The battery and main fuse of a small driverless vehicle need a lid that a technician can take off from above. Make its flat top. Hands will lean on it, and nothing else.

x is from the vehicle's centre line, y from its middle toward the tail. The top rests on two side-wall flanges, from x = ±243 to ±298, which have M4 threads at x = ±256, y = 400, 520 and 650. The walls belong to a welded frame, so expect about half a millimetre of error.

Around it, at the same level: the deck ends at y = 352, and the side covers' inner edges are at x = ±270 and stop at y = 619.5. Beyond that the top covers the full width. A 2 mm rim will be welded under its outer edge, and hangs down outside the walls. The end cover below has its face at y = 730, with corners of 50 mm radius. 200 a year.

It is a flat sheet with no load to speak of, so I laser-cut it from 2 mm DC01. What needs thought is the gaps, since a welded frame sets the screws while the neighbours set the edges.

Between the side covers it is 536 mm wide, with a 2 mm gap at each side and 0.5 mm to the deck. From y = 620 it widens to 603 mm. The rim under that edge then has its inside at x = ±299.5 and clears the walls by 1.5 mm. At the end it stands 1.5 mm beyond the cover below, at y = 731.5, with a 51.5 mm corner radius that keeps the overhang even.

The six screw holes are 5.5 mm for M4. That gives 0.75 mm each way, enough to line the lid up by eye before tightening. There are no other openings, so nothing falls onto the fuse.

The laser leaves sharp edges, which would cut the hands that lean on the lid and lift it off. So I have the flat blank run through a brush deburring machine on both faces, which breaks all edges by 0.3 mm, those of the holes too. That comes before the rim is welded on, while the sheet still lies flat. So small a break is noted in the program, and not drawn.

The part in CadQuery (millimetres):

```python
"""Rear hood, drawn half a turn from its place on the vehicle: the tail is toward -y here. z = 0 is the underside.
All edges are broken by 0.3 after cutting, before the rim is welded on; this isn't drawn."""

import cadquery as cq

HALF_W = 300
HALF_L = 730
CORNER_R = 50
SKIN = 2
GAP = 0.5
SEAM_Y = 620
DECK_HALF_W = 268
DECK_HALF_L = 352
HOOD_PLAY = 1.5
COVER_HOLE = 5.5  # round an M4 screw: room for the welded frame's error
BOTH = (-1, 1)

HOOD_SCREWS = [(s * 256, y) for s in BOTH for y in (-400, -520, -650)]


def make_rear_hood():
    x = HALF_W + HOOD_PLAY
    right = [(x, -HALF_L - HOOD_PLAY), (x, -SEAM_Y), (DECK_HALF_W, -SEAM_Y), (DECK_HALF_W, -DECK_HALF_L - GAP)]
    return (
        cq.Workplane("XY")
        .polyline(right + [(-px, py) for px, py in right[::-1]])
        .close()
        .extrude(SKIN)
        .edges("|Z")
        .edges("<Y")
        .fillet(CORNER_R + HOOD_PLAY)
        .faces(">Z")
        .workplane(origin=(0, 0, SKIN))
        .pushPoints(HOOD_SCREWS)
        .hole(COVER_HOLE)
    )


result = make_rear_hood()
```
